- Ties together the tops of two guide rods in the ram of a slip tester, and takes the pressing force from a load cell above.
- Datum: the midpoint between the rods, on the crosshead's underside.
- Rods: 12 mm, at 26 either side, ends tapped M6. They run in ball bushes in one block, which fix their true spacing.
- Load cell: 25 mm across, stands on top at the centre, with an M5 stud 10 long pointing down.
- Load: 200 N down at the centre; 20 N upward when the ram hangs.
- At the bottom of its travel it lands on a flat plate that the rods pass through.
- Room: 50 to each side, 35 to front and rear, 30 high.
- 40 a year.

The bushes already decide how far apart the rods are, so this piece mustn't argue with them. Its rod seats are 12.3 mm for 12 mm rods, 3.5 deep, and the M6 screws pass through 6.6 mm holes. The fitter runs the ram through its bushes first and tightens afterwards.

Strength doesn't set the thickness. 200 N over a 52 mm span is 2.6 N m, and the middle section, 36 mm wide beside the thread and 14 thick, sees about 2 MPa. The 14 mm gives the cell's stud its full 10 mm of thread and leaves 10.5 mm of metal under the rod screws' heads.

In plan it is a rounded bar, 76 x 24, with a 41 mm disc in the middle that supports the whole rim of the cell. Fillets of 6 mm join the two. It is milled from 6061 and anodised; the underside stays flat for landing.

The model, in OpenSCAD:

```openscad
// Upper crosshead.

$fn = 96;

SIDES = [-1, 1];  // near, far
M6_CLEARANCE = 6.6;
LEAD = 0.4;  // lead-in of bores and shaft ends
ROD_D = 12;
ROD_Y = 26;
ROD_SOCKET = 3.5;
YOKE_WIDTH = 24;
YOKE_THICK = 14;
LOAD_SPRING_D = 41;
eps = 0.01;

// A hole up from the underside.
module drilled(d, depth) {
    translate([0, 0, -eps])
        cylinder(d = d, h = depth + eps);
}

// A fitting bore with its lead-in.
module seat(d, depth) {
    drilled(d, depth);
    translate([0, 0, -eps])
        cylinder(r1 = d / 2 + LEAD + eps, r2 = d / 2, h = LEAD + eps);
}

module outline() {
    offset(r = -6) offset(delta = 6) {
        hull()
            for (side = SIDES)
                translate([0, side * ROD_Y])
                    circle(d = YOKE_WIDTH);
        circle(d = LOAD_SPRING_D);
    }
}

module yoke() {
    difference() {
        linear_extrude(height = YOKE_THICK)
            outline();
        for (side = SIDES)
            translate([0, side * ROD_Y, 0]) {
                seat(ROD_D + 0.3, ROD_SOCKET);  // the bushes space the rods before these screws are tightened
                drilled(M6_CLEARANCE, YOKE_THICK + eps);
            }
        drilled(5, YOKE_THICK + eps);  // M5
    }
}

yoke();
```
